The top of a glider's right inner wing panel needs an airtight covering over an open wooden frame. The underside is already covered when this goes on.

The panel is 457 mm long between its joint faces, which lean 2.5° at the wing's centre and 5° at the outer end. Its chord is 180 mm. From the leading edge the top rises to 18.8 mm, is solid wood as far as y = 62, and then falls to a trailing edge 1.2 mm thick. Behind the solid part the ribs are 2 mm wide and 65.3 mm apart, but the first 66 mm from the wing's centre are solid throughout.

The underside's covering has been brought up round the nose, of 2.5 mm radius, to y = 2.3 on top. It is also folded 5 mm forward over the trailing edge. Both can be stuck to.

Up to 270 Pa of suction pulls at it in flight, and the oncoming air must find no edge to lift. Tape will later cover the two end joints. We cover 150 of these a year.

The danger here is an edge that peels, so the overlaps come first. At the nose the film passes over the edge already there and ends underneath, where the curve begins. That gives a lap of about 7.6 mm, with its free edge facing aft. At the rear it runs to the trailing edge and covers the whole 5 mm fold.

I choose adhesive-backed polyester shrink film, 0.04 mm thick. If it bows 1 mm between ribs, its radius is 63² / 8 = 500 mm, and 270 Pa stretches it at about 3.4 MPa, far below what polyester bears.

The sheet is laser-cut about 189 mm wide, measured round the curve, with its ends following the joint faces. It is ironed to the edges, wood and ribs, then shrunk taut with heat. The frame serves as the form, so nothing has to be tooled.

CAD program (build123d, mm):

```python
"""Right inner upper film."""

import math
from build123d import *

PANEL = 457  # each of the four panels, 18 inches
ROOT_CHORD, TIP_CHORD, TIP_SWEEP = 180, 142, 18
DIHEDRAL = 2.5
BREAK = 10
SECTION = [(40, 168, 0.3, 0.3), (2.5, 52, 0.3, 0.3), (8, 36, 0.3, 0.3), (16, 22, 11, 0.3), (34, 10, 14, 0.3), (100, 0, 0, 0), (240, -5.5, 6, 0.3), (300, -11, 0, 0)]
UNDER = 180
CHIN = 168
CREST = 0
TAIL = SECTION[-1][1]
EDGE_T = 1.2  # thickness at the trailing edge
FILM_T, FILM_GLUE, FILM_LAP = 0.04, 0.01, 5  # adhesive-backed polyester covering film, ironed on the frame and shrunk taut
FILM_OUT = 2 * (FILM_GLUE + FILM_T)  # over a lap


def tan(angle):
    return math.tan(math.radians(angle))


def heading(slope):
    return Vector(math.cos(math.radians(slope)), math.sin(math.radians(slope)))


def leading_y(f):
    return TIP_SWEEP * f


def trailing_y(f):
    return leading_y(f) + ROOT_CHORD + (TIP_CHORD - ROOT_CHORD) * f


def section_arcs(f):
    """Centre, radius, first and last slope of each arc. The straight on the crest makes up the chord."""
    arcs, point, slope = [], Vector(), UNDER
    for radius, end, root, tip in SECTION:
        centre = point - heading(slope + 90) * radius
        arcs.append((centre, radius, slope, end))
        point, slope = centre + heading(end + 90) * radius + heading(end) * (root + (tip - root) * f), end
    shift = leading_y(f) - (arcs[1][0].X - arcs[1][1])
    crest = trailing_y(f) - shift - point.X - (point.Y - EDGE_T) / tan(-TAIL)
    return [(centre + Vector(shift + crest * (first <= CREST), 0), radius, first, last) for centre, radius, first, last in arcs]


def contour(f, off, high, low, under=None, over=None):
    """The section's edges from slope high to slope low, off outside the wood; straights run back from them to y = under and y = over."""
    edges = []
    for centre, radius, first, last in section_arcs(f):
        first, last = min(first, high), max(last, low)
        if first > last:
            start, middle, end = (centre + heading(s + 90) * (radius + off) for s in (first, (first + last) / 2, last))
            if edges or under:
                edges.append(Edge.make_line(edges[-1] @ 1 if edges else (under, -off), start))
            edges.append(Edge.make_three_point_arc(start, middle, end))
    if over:
        on_wood = end - heading(low + 90) * off
        edges.append(Edge.make_line(end, end + heading(low) * ((over - on_wood.X) / heading(low).X)))
    return edges


def hem_arc(f):
    """Centre, radius, first and last slope of the covering's turn round the trailing edge."""
    radius = EDGE_T * heading(TAIL).X / (1 + heading(TAIL).X)
    return Vector(trailing_y(f), radius), radius, TAIL + 360, UNDER


def hem(f, off):
    """Its edges: the lap on top of the trailing edge, and the turn."""
    centre, radius, first, last = hem_arc(f)
    start, middle, end = (centre + heading(s + 90) * (radius + off) for s in (first, (first + last) / 2, last))
    return [Edge.make_line(start - heading(TAIL) * FILM_LAP, start), Edge.make_three_point_arc(start, middle, end)]


def layer(f, inner, outer, high, low, under=None, over=None, hemmed=False):
    """The section of a covering between two offsets."""
    inside, outside = (hem(f, off) * hemmed + contour(f, off, high, low, under, over) for off in (inner, outer))
    return Face(Wire([*inside, Edge.make_line(inside[-1] @ 1, outside[-1] @ 1), *outside, Edge.make_line(outside[0] @ 0, inside[0] @ 0)]))


def upper_film(f):
    """It laps the lower film round the nose and on the trailing edge."""
    return dict(inner=FILM_OUT - FILM_T, outer=FILM_OUT, high=CHIN, low=TAIL, over=trailing_y(f))


def cut_plane(x, mitre=0, bevel=0):
    """A saw cut through (x, 0, 0), which moves along x by tan(mitre) times y and tan(bevel) times z."""
    return Plane((x, 0, 0), z_dir=(1, -tan(mitre), -tan(bevel)))


def strip(profile, start, end):
    """A length of one section along x, between two cuts (x, mitre, bevel)."""
    with BuildPart() as piece:
        with BuildSketch(Plane.YZ.offset(start[0] - 10)):
            add(profile)
        extrude(amount=end[0] - start[0] + 20, dir=(1, 0, 0))
        split(bisect_by=cut_plane(*start), keep=Keep.TOP)
        split(bisect_by=cut_plane(*end), keep=Keep.BOTTOM)
    return piece.part


def inner_cuts(z=0, gap=0):
    """The inner panel's joint faces, for a strip whose origin lies z above the underside."""
    return (z * tan(DIHEDRAL) + gap, 0, DIHEDRAL), (PANEL - z * tan(BREAK / 2) - gap, 0, -BREAK / 2)


def make_left_inner_upper_film():
    return strip(layer(0, **upper_film(0)), *inner_cuts(gap=FILM_GLUE))


piece = make_left_inner_upper_film()

result = mirror(piece, Plane.YZ)
```
